Where a servo's lead leaves its case, water must stay out and a tug must not reach the solder joints. x = 0 is the case's end face, positive outwards; z = 0 is the lead's middle.

- Lead: three Ø1.1 wires side by side, touching
- Case wall 1.15 thick, with a notch 5 wide at the bottom and 5.16 at the seam, bottom at z = −1.6, open at the seam at z = 3
- A sealing cord crosses the notch at the seam, in a groove 0.53 deep that starts 0.4 behind the end face
- Behind the wall, the other case half's lip hangs down to z = 2, between x = −1.2 and −2
- Further in, the circuit board's edge stands at x = −3, from z = 0.8 to 1.8
- Dust and jets of water (IP66), and a lead that is bent daily
- Put on the lip first; the notch then slides over it as the case is closed
- 50,000 a year

One compression-moulded piece of NBR, with adhesive round the wires, does the sealing, the holding and the bend relief.

- Neck: 0.2 mm oversize under the notch's bottom and at each side there, and still 0.12 mm a side at the seam, so it is squeezed. Its top repeats the wall's groove, so the sealing cord crosses on rubber without a gap.
- Lead passage: three joined bores of Ø0.85 for Ø1.1 wires, so that the rubber grips the lead. Alone it neither seals nor holds surely: where two wires touch, the rubber's edge is drawn 0.21 mm off and can't fill the grooves, up to 0.09 mm wide, that lead into the case, and only friction keeps the wires from sliding in a tug. So the grommet is washed free of mould release, and the wires are coated all round, grooves included, as they are drawn through, with a slow two-part polyurethane adhesive that stays flexible, bonds to NBR and to their insulation, and needs no air to cure. What is squeezed out is wiped off flush, since the circuit board stands only 0.15 mm behind the keeper, and the adhesive cures before the wires are soldered.
- Keeper: a block 7.2 wide and 1.6 thick behind the wall, overlapping the notch by at least 1 mm a side. A hook rises 0.8 mm behind the lip. A tug outwards pulls both against the case.
- Flange: 6.8 × 4.6 × 1.2 outside, against a push inwards.
- Tail: tapers from 5.6 × 3.8 to 5 × 2.9 and ends 5.8 mm out, so the lead bends gradually.

The model, in CadQuery:

```python
"""Grommet. x = 0 is the case's end face, z = 0 the lead's middle. The neck fills the notch up to the case seal."""

import cadquery as cq

BOTTOM_H = 11.5
COVER_WALL = 1.15
LIP_H = 1
SEAL_DEPTH = 0.53
SEAL_LAND = 0.4
MIDDLE_WALL = 2
EDGE = 0.1
GROMMET_Z, GROMMET_L = 8.5, 5.8
GROMMET_ROOT, GROMMET_TIP = (5.6, 3.8), (5, 2.9)  # wide, high
FLANGE_W, FLANGE_H, FLANGE_T = 6.8, 4.6, 1.2
KEEPER_W, KEEPER_T, KEEPER_BELOW, KEEPER_HOOK = 7.2, 1.7, 3.2, 0.8  # bears on the wall beside and under the notch, and on the lip above it
NECK_W, NECK_BELOW, NECK_SQUEEZE, WIRE_GRIP_D = 5, 1.6, 0.2, 0.85  # the rubber is squeezed in its notch and grips each wire
WIRE_D = 1.1


def lead_passage(length):
    """The wires are glued in all round, since the rubber can't fill the grooves between them."""
    start = cq.Workplane("YZ", origin=(-COVER_WALL - KEEPER_T, 0, 0))
    wires = start.rarray(WIRE_D, 1, 3, 1).circle(WIRE_GRIP_D / 2).extrude(length)
    web = start.rect(2 * WIRE_D, WIRE_GRIP_D / 2).extrude(length)
    return web.union(wires)


rim, foot = BOTTOM_H - GROMMET_Z, -NECK_BELOW - NECK_SQUEEZE

root = cq.Sketch().rect(*GROMMET_ROOT).vertices().fillet(0.6)
tip = cq.Sketch().rect(*GROMMET_TIP).vertices().fillet(0.6)
grommet = (
    cq.Workplane("YZ", origin=(FLANGE_T, 0, 0))
    .placeSketch(root, tip.moved(cq.Location(cq.Vector(0, 0, GROMMET_L - FLANGE_T))))
    .loft()
)

flange = (
    cq.Workplane("XY")
    .box(FLANGE_T, FLANGE_W, FLANGE_H, centered=(False, True, True))
    .edges("|X")
    .fillet(0.5)
)

neck = (
    cq.Workplane("XZ")
    .polyline([
        (0, foot),
        (0, rim),
        (-SEAL_LAND, rim),
        (-SEAL_LAND, rim - SEAL_DEPTH),
        (-COVER_WALL, rim - SEAL_DEPTH),
        (-COVER_WALL, rim - LIP_H),
        (-COVER_WALL - EDGE, rim - LIP_H),
        (-COVER_WALL - EDGE, foot),
    ])
    .close()
    .extrude(NECK_W / 2 + NECK_SQUEEZE, both=True)
)
grommet = grommet.union(flange).union(neck)

for inset, width, top in ((COVER_WALL + EDGE, KEEPER_W, rim - LIP_H), (MIDDLE_WALL, NECK_W, rim - LIP_H + KEEPER_HOOK)):  # the keeper, and its hook behind the lip
    plate = (
        cq.Workplane("XY")
        .box(COVER_WALL + KEEPER_T - inset, width, top + KEEPER_BELOW, centered=(False, True, False))
        .edges("|X")
        .fillet(0.5)
        .translate((-COVER_WALL - KEEPER_T, 0, -KEEPER_BELOW))
    )
    grommet = grommet.union(plate)

result = grommet.cut(lead_passage(GROMMET_L + COVER_WALL + KEEPER_T))
```
